In a welding wire feeder, a 15 mm thick lever presses a roll on the wire and is swung up by hand to thread it; it needs a pivot on the feeder's 20 mm aluminium frame. From the frame's face, where there is a 10 mm reamed hole, the lever lies between 20 and 35 mm out, with a 10 mm reamed bore, and an 18 mm end washer held by an M5 screw keeps it on. The roll pushes the lever up with at most 360 N, 39 mm from the pivot and 13 mm out from the face, and a spring pulls it down with 158 N, 89 mm from the pivot and 27.5 mm out; dust is about, and 1,500 a year are needed.

The pivot turns only when wire is threaded, so wear is slight. Free-cutting 303 stainless needs no plating on its fits and turns quickly.

It has three steps. A shank of 10.04 mm is pressed 18 mm into the frame, with 0.04 mm of interference. A 16 mm collar, 20 mm long, stops on the frame's face and sets the lever's distance. The journal is 9.95 mm across for free turning. It is 15.1 mm long, so the washer tightens on the pin's end and the lever keeps 0.1 mm of side play.

The most loaded thin section is the journal's root, 20 mm out. There the roll and the spring bend the same way: 360 × 7 + 158 × 7.5 = 3,705 N mm, over 97 mm³, which is 38 MPa. At the frame's face their moments nearly cancel.

An M5 thread in the outer end takes the screw, and corners have 0.5 mm chamfers to start the press.

CAD program (FreeCAD, mm):

```python
"""Lever pin."""

import math
import FreeCAD as App
import Part
from FreeCAD import Vector

PITCH = 0.8  # ISO 261
TAP_DRILL = 4.2
DRILL_POINT = 140
PLAY = 0.05
PRESS = 0.04

# Turned shape along Z; edge is the chamfer of its corners
edge = 0.5
bottom, top = -18, 35.1
collar_d, collar_height = 16, 20

shank = Part.makeCylinder((10 + PRESS) / 2, -bottom, Vector(0, 0, bottom))
collar = Part.makeCylinder(collar_d / 2, collar_height)
journal = Part.makeCylinder((10 - PLAY) / 2, top - collar_height, Vector(0, 0, collar_height))
pin = shank.multiFuse([collar, journal]).removeSplitter()

# Every outer corner is broken: both ends and both rims of the collar
corners = [
    e for e in pin.Edges
    if isinstance(e.Curve, Part.Circle)
    and (abs(e.Curve.Radius - collar_d / 2) < 0.001
         or abs(e.Curve.Center.z - bottom) < 0.001
         or abs(e.Curve.Center.z - top) < 0.001)
]
pin = pin.makeChamfer(edge, corners)

# Lever screw: M5 x 10, tapped into the upper end
d, length, grip = 5, 10, 2
depth = length - grip + 2 * PITCH
deep = depth + 2 * PITCH  # full depth of the pilot drill
point = TAP_DRILL / 2 / math.tan(math.radians(DRILL_POINT / 2))
lead = 0.2

thread = Part.makeCylinder(d / 2, depth + lead, Vector(0, 0, top - depth))
pilot = Part.makeCylinder(TAP_DRILL / 2, deep + lead, Vector(0, 0, top - deep))
tip = Part.makeCone(0, TAP_DRILL / 2, point, Vector(0, 0, top - deep - point))
drill = thread.multiFuse([pilot, tip]).removeSplitter()

result = pin.cut(drill).removeSplitter()
Part.show(result)
```
